This is the housing for the rear motor controller of a sewer crawler. It sits between an end plate and a lid, both with flat gaskets. Origin: the box's centre, y up, z from the end plate.

- End plate: M4 screws at (±33, 15) and (±36, -18).
- Lid: the same four, and one at (0, 18).
- Board: 154.6 x 78 x 1.6, slid in from the lid's end, with 20 free under it.
- Floor: M10 x 1 sockets at x = ±23, z = 14, 30 and 46; an M12 x 1.5 gland at x = 0, z = 60.
- Side x < 0: an M12 x 1.5 socket at y = -6, z = 32.

The tow rope pulls on the lid with 1800 N, 17 below the centre, and the box passes this on. It must be watertight to IP67 in sewage. 40 a year.

Board guides and screw bosses are needed along the whole length, and a slot 2 high and 1.3 deep can't be milled down a 155 mm cavity. An extruded 6063-T6 profile has them from the start. Each box is a sawn length with its ends faced for the gaskets.

The section is 84 x 48 with 4 mm walls, enough for four turns of the M10 x 1 sockets. Solid corners take the M4 threads, 9 deep, and a rib under the roof takes the lid's fifth screw. The slots hold the board's underside at y = 4, which leaves 24 above the floor. The side socket's hole fits between slot and lower corner.

The rope's line runs level with the lower screws, so those two take nearly all of it: about 870 N each, or 100 MPa in an M4. The length of 155 leaves the board 0.4 of play.

The model, in OpenSCAD:

```openscad
// Rear box.

$fn = 96;

PITCH = 0.7;  // ISO 261, M4
GLAND_M = 12;
LEG_PLUG_M = 10;
BOX_W = 84;
BOX_H = 48;
BOX_WALL = 4;
BOX_L = 155;
BOX_CHAMFER = 9;
BOX_PORTS = [[-33, 15], [33, 15], [-36, -18], [36, -18], [0, 18]];
TRUNK_GLAND = 60;  // in the floor
LEG_SOCKETS = [for (k = [0:2]) [23, 14 + 16 * k]];  // in the floor, on each side: for leg motor, wheel motor and leg switch
SOCKET_Z = 32;
SOCKET_Y = -6;
BOARD_SLOT = 4;
BOTH = [-1, 1];
eps = 0.01;

// The whole of an outline that is given for x >= 0.
function mirrored(half) =
    concat(half, [for (k = [len(half) - 1:-1:0]) [-half[k][0], half[k][1]]]);

// A hole down from z = 0.
module bore(d, depth) {
    translate([0, 0, -depth])
        cylinder(d = d, h = depth + eps);
}

// A blind thread, with the tap drill's hole under it.
module tapped(m, depth) {
    bore(m, depth);
    bore(m - PITCH, depth + 2 * PITCH);
}

module box_outside() {
    x = BOX_W / 2;
    y = BOX_H / 2;
    polygon(mirrored([[x - 2, -y], [x, 2 - y], [x, y - BOX_CHAMFER], [x - BOX_CHAMFER, y]]));
}

// Hole of a top box: screw bosses in the corners and the roof, and slots for the board.
module box_hole() {
    x = BOX_W / 2;
    y = BOX_H / 2;
    w = BOX_WALL;
    polygon(mirrored([
        [31, w - y], [31, -15], [33, -13], [x - w, -13],
        [x - w, BOARD_SLOT], [x - w + 1.3, BOARD_SLOT],
        [x - w + 1.3, BOARD_SLOT + 2], [x - w, BOARD_SLOT + 2],
        [x - w, 10], [30, 10], [28, 12], [28, y - w], [6, y - w], [3, 13]
    ]));
}

module rear_box() {
    difference() {
        linear_extrude(BOX_L)
            difference() {
                box_outside();
                box_hole();
            }

        // screw holes in both ends
        for (p = BOX_PORTS)
            translate([p[0], p[1], BOX_L])
                tapped(4, 9);
        for (k = [0:3])
            translate([BOX_PORTS[k][0], BOX_PORTS[k][1], 0])
                rotate([180, 0, 0])
                    tapped(4, 9);

        // trunk gland
        translate([0, -BOX_H / 2, TRUNK_GLAND])
            rotate([90, 0, 0])
                bore(GLAND_M, BOX_WALL + eps);

        // side socket
        translate([-BOX_W / 2, SOCKET_Y, SOCKET_Z])
            rotate([0, -90, 0])
                bore(GLAND_M, BOX_WALL + eps);

        // leg sockets
        for (side = BOTH, p = LEG_SOCKETS)
            translate([side * p[0], -BOX_H / 2, p[1]])
                rotate([90, 0, 0])
                    bore(LEG_PLUG_M, BOX_WALL + eps);
    }
}

rear_box();
```
